A rod keeps the hand of a palletizing robot level. Its lower end needs a fixed pivot on the turning shoulder. Datum: the shoulder axis and the outer face of the shoulder flange; x forward, y up, depth outward from that face.

- Pivot centre: 570 mm from the axis at 154° from +x, so x −512, y +250.
- The rod's eye turns between depths 20 and 64. The bracket's face towards it lies at 69.
- Pivot pin: 30 mm shank, held over a length of 45 mm. Its 78 mm head sits on the far side, with two screw holes for M5 on a 56 mm circle.
- Flange: three M16 places on a 544 mm circle at 175°, 211° and 247°. The threads begin 30 mm below the face.
- Load: 11 kN along the rod in an emergency stop. The rod's direction swings from −10° to 134°.
- Dusty hall; 200 a year.

The pivot stands well outside the bolt circle, and the rod passes between it and the flange. The bracket therefore has a thick foot on the three screws and a flat arm behind the rod. A sand casting in A356 gives both in one piece, with little to machine.

The foot is 114 mm deep and keeps the arm clear of the rod. Long M16 screws pass through it, with their heads sunk 10 mm. The arm is 37 mm thick. Where it meets the foot, about 140 mm wide and 340 mm from the pin, 11 kN gives at most 3.7 kN·m and some 31 MPa. The rod pulls about 50 mm beside the arm's middle, which adds about 17 MPa. Both are low for this alloy.

Friction alone does not hold this load. It turns the foot about the middle screw with up to 5.3 kN·m, against friction at the two outer screws, 168 mm away. At a friction of 0.15 that takes 105 kN a screw, or some 490 MPa under the bare M16 heads, where the alloy bears about 350: without dowels the foot slips at about 8 kN. Two hardened 20 mm dowels, 60 mm long, are therefore pressed 35 mm into the foot, at 193° and 229° on the bolt circle and so 168 mm apart. Even with no friction at all, one dowel takes at most 5.3 / 0.168 + 11 / 2 = 37 kN. That is 53 MPa on average in its hole and four times as much at the mouth, some 210 MPa, which the alloy bears. The screws are tightened to no more than 70 kN, or 330 MPa under their heads.

The flange's designer is asked for two holes at the same places, 20.06 to 20.08 mm wide and right through its 30 mm, into which the dowels slide 25 mm. Both parts must hold the distance between their two holes, 168.1 mm, to within 0.02 mm.

The pin's boss is 84 mm across, to seat the 78 mm head, and is faced to 45 mm. Its bore and the foot are milled, the screw holes are drilled in a jig, and the two dowel holes are reamed in one set-up. Three 6.6 mm holes clamp the casting for this work.

The part in build123d (millimetres):

```python
"""Level bracket. x runs forward and y up from the shoulder axis. z runs inward: the flange's outer face is at z = -265, so a depth is -265 - z."""

import math
from types import SimpleNamespace as Sizes
from build123d import *

def polar(radius, angle, about=(0, 0)):
    return (about[0] + radius * math.cos(math.radians(angle)), about[1] + radius * math.sin(math.radians(angle)))


def bolt_circle(d, count, start=0, about=(0, 0)):
    return [polar(d / 2, start + 360 * k / count, about) for k in range(count)]


REAR_LEVER, REAR_ANGLE = 570, 154  # the pivot's distance and angle from the shoulder axis; raised, so that the rod clears a motor on the flange
REAR_PIN = polar(REAR_LEVER, REAR_ANGLE)
LINK_GAP = 5
REAR_LANE = 285
DRAFT = 1.5
BLEND = 4
LEAD_IN = 1
EDGE_BREAK = 0.5
FINE_PITCH = 1.5
PITCH = {3: 0.5, 4: 0.7, 5: 0.8, 6: 1, 8: 1.25, 10: 1.5, 12: 1.75, 16: 2, 20: 2.5}
CORE = {3: 2.5, 4: 3.3, 5: 4.2, 6: 5, 8: 6.8, 10: 8.5, 12: 10.2, 16: 14, 20: 17.5}
CLEAR = {3: 3.4, 4: 4.5, 5: 5.5, 6: 6.6, 8: 9, 10: 11, 12: 13.5, 16: 17.5, 20: 22}
HEAD = {3: 5.5, 4: 7, 5: 8.5, 6: 10, 8: 13, 10: 16, 12: 18, 16: 24, 20: 30}
CLAMP_D = 6.6  # holes by which a casting is screwed to the machine's table
LEVEL_EYE = Sizes(d=30, outer=55, wide=34, cup=34, cage=50, stack=34, land=38, neck=50, neck_l=4, width=44, nut=(45, 9), pitch=1.5, cap=83, cap_t=10, screws=bolt_circle(68, 4, 45),
                  lever=45, head=78, head_screws=bolt_circle(56, 2))
TURRET = Sizes(disc=690, under=10, rim=22, crown=58, near=205, far=235, near_in=120, far_in=175, ring=592, bore=480, cavity=256, cavity_h=35, pad=(200, 204), pad_h=230, pad_t=38,
               column=85, flare=14, slot=(64, 12), lane=146, well=72, chamber=156, rest=75)
FLANGE_T = 30
FLANGE_PCD = 544
FLANGE_SCREWS = bolt_circle(FLANGE_PCD, 10, 5)
BRACKET_SIDE = [(*REAR_PIN, 58), (-560, 0, 30), (-505, -58, 30), (-262, -70, 18), (-272, 36, 18), (-395, 94, -40)]
BRACKET_CLAMPS = [(-520, -40), (-530, 120), (-340, -55)]
BRACKET_SCREWS = [(-x, y) for x, y in FLANGE_SCREWS[:1] + FLANGE_SCREWS[:-3:-1]]
BRACKET_DOWELS = [polar(FLANGE_PCD / 2, angle) for angle in (193, 229)]  # midway between the screws, whose friction alone would let the foot slip
BRACKET_DOWEL = Sizes(d=20, deep=38)  # hardened, 60 long, pressed in until 25 stand out
PIN_GRIP = 0.03  # a hole that keeps a pin in is reamed this much under
UP = (Align.CENTER, Align.CENTER, Align.MIN)


def top(z):
    """A face that looks up, at height z."""
    return Plane.XY.offset(z)


def outline(circles, inset=0):
    """The face inside a band laid anticlockwise round circles (x, y, radius)."""
    circles = [(x, y, r - inset) for x, y, r in circles]
    pairs = list(zip(circles, circles[1:] + circles[:1]))
    normals = [math.degrees(math.atan2(b[1] - a[1], b[0] - a[0]) - math.acos((a[2] - b[2]) / math.dist(a[:2], b[:2]))) for a, b in pairs]
    edges = []
    for k, (a, b) in enumerate(pairs):
        start, end = normals[k - 1], normals[k]
        turn = (end - start) % 360 if a[2] > 0 else -((start - end) % 360)
        edges.append(Edge.make_three_point_arc(*(polar(a[2], start + turn * f, a) for f in (0, 0.5, 1))))
        edges.append(Edge.make_line(polar(a[2], end, a), polar(b[2], end, b)))
    face = Face(Wire(edges))
    return face if face.normal_at().Z > 0 else -face


def slab(circles, z0, z1, edge=0, parting=None, inset=0):
    """A cast body from z0 up to z1, drafted away from its parting, with rounded rims."""
    parting = (z0 + z1) / 2 if parting is None else parting
    with BuildPart() as body:
        for z in sorted({z0, z1} - {parting}):
            with BuildPart() as half:
                extrude(Pos(0, 0, parting) * outline(circles, inset), z - parting)
                draft(half.faces().filter_by(Plane.XY, reverse=True), top(parting), math.copysign(DRAFT, z - parting))
        if edge:
            levels = body.edges().group_by(Axis.Z)
            fillet(levels[0] + levels[-1], edge)
    return body.part


def chamfered(profile):
    """The corners (r, z) of a half section given as (diameter, z) or (diameter, z, chamfer)."""
    points, out = [Vector(p[0] / 2, p[1]) for p in profile], []
    for k, (corner, given) in enumerate(zip(points, profile)):
        sides = (points[k - 1], points[(k + 1) % len(points)])
        out += [corner + (side - corner).normalized() * given[2] for side in sides] if len(given) > 2 else [corner]
    return [(p.X, p.Y) for p in out]


def half_section(profile):
    return Face(Wire.make_polygon([(r, 0, z) for r, z in chamfered(profile)]))


def turned(profile, at=Location(), mode=Mode.ADD):
    """Revolves a half section about the Z axis of at."""
    revolve(at * half_section(profile), Axis.Z.located(at), mode=mode)


def tube(outer, inner, z0, z1, at=Location(), mode=Mode.ADD):
    turned([(inner, z0), (outer, z0), (outer, z1), (inner, z1)], at, mode)


def holes(spots, d, z0, z1, plane=Plane.XY):
    """Round holes at spots, from z0 to z1 along the plane's normal."""
    with Locations(plane), Locations(*[(x, y, min(z0, z1)) for x, y in spots]):
        Cylinder(d / 2, abs(z1 - z0), align=UP, mode=Mode.SUBTRACT)


def tapped(spots, d, z0, z1, plane=Plane.XY, fine=False, beyond=3):
    """Blind threads from the face at z0 to z1, drilled some pitches beyond."""
    pitch, core = (FINE_PITCH, d - FINE_PITCH) if fine else (PITCH[d], CORE[d])
    holes(spots, d, z0, z1, plane)
    holes(spots, core, z1, z1 + math.copysign(beyond * pitch, z1 - z0), plane)


def dowel_hole(spot, z0, z1, d):
    """A blind reamed hole from the face at z0 to z1, with the drill's point beyond."""
    turned([(0, z0), (d, z0), (d, z1), (0, z1 + math.copysign(0.3 * d, z1 - z0))], Pos(*spot), Mode.SUBTRACT)


def seat(d, z0, z1, at=Location()):
    """A bored seat from its mouth at z0, with a lead-in, to z1."""
    way = math.copysign(LEAD_IN, z1 - z0)
    turned([(0, z0), (d + 2 * LEAD_IN, z0), (d, z0 + way), (d, z1), (0, z1)], at, Mode.SUBTRACT)


def break_rim(d, z, way, at=Location()):
    """Chamfers a faced boss of diameter d, whose face at z looks toward way."""
    turned([(d - 2 * EDGE_BREAK, z), (d + 2 * EDGE_BREAK, z), (d + 2 * EDGE_BREAK, z - 2 * way * EDGE_BREAK)], at, Mode.SUBTRACT)


def pin_seat(eye, spot, z0, z1):
    """A lever's bore for the pin of an eye, whose head is screwed to the face at z0."""
    seat(eye.d, z0, z1, Pos(*spot))
    tapped(eye.head_screws, 5, z0, z0 + math.copysign(14, z1 - z0), Plane(Pos(*spot)))


BRACKET_FACE = -(REAR_LANE + LEVEL_EYE.width + LINK_GAP)
BRACKET_FOOT, BRACKET_BACK, BRACKET_GRIP = -(TURRET.far + FLANGE_T), BRACKET_FACE - LEVEL_EYE.lever, 104


def level_bracket_casting(stock=0):
    first, middle, last = BRACKET_SCREWS
    radius = math.hypot(*first)
    with BuildPart() as casting:
        add(slab(BRACKET_SIDE, BRACKET_BACK + 4, BRACKET_FACE - 4, 7))
        add(slab([(*first, 26), (*polar(14, 211), radius + 14), (*last, 26), (*polar(-60, 211), -radius - 22)], BRACKET_BACK, BRACKET_FOOT + stock, parting=BRACKET_BACK + LEVEL_EYE.lever / 2))
        fillet(casting.edges(Select.NEW), BLEND - 2 * EDGE_BREAK)
        chamfer(casting.edges().group_by(Axis.Z)[0], EDGE_BREAK)
        tube(LEVEL_EYE.head + 6, 0, BRACKET_BACK - stock, BRACKET_FACE + stock, Pos(*REAR_PIN))
    return casting.part


with BuildPart() as bracket:
    add(level_bracket_casting())
    chamfer(bracket.edges().group_by(Axis.Z)[-1], EDGE_BREAK)
    for way, z in ((-1, BRACKET_BACK), (1, BRACKET_FACE)):
        break_rim(LEVEL_EYE.head + 6, z, way, Pos(*REAR_PIN))
    pin_seat(LEVEL_EYE, REAR_PIN, BRACKET_BACK, BRACKET_FACE)
    holes(BRACKET_CLAMPS, CLAMP_D, BRACKET_BACK, BRACKET_FACE)
    holes(BRACKET_SCREWS, CLEAR[16], BRACKET_BACK, BRACKET_FOOT)
    holes(BRACKET_SCREWS, HEAD[16] + 2, BRACKET_BACK, BRACKET_FOOT - BRACKET_GRIP)
    for spot in BRACKET_DOWELS:
        dowel_hole(spot, BRACKET_FOOT, BRACKET_FOOT - BRACKET_DOWEL.deep, BRACKET_DOWEL.d - PIN_GRIP)

result = bracket.part
```
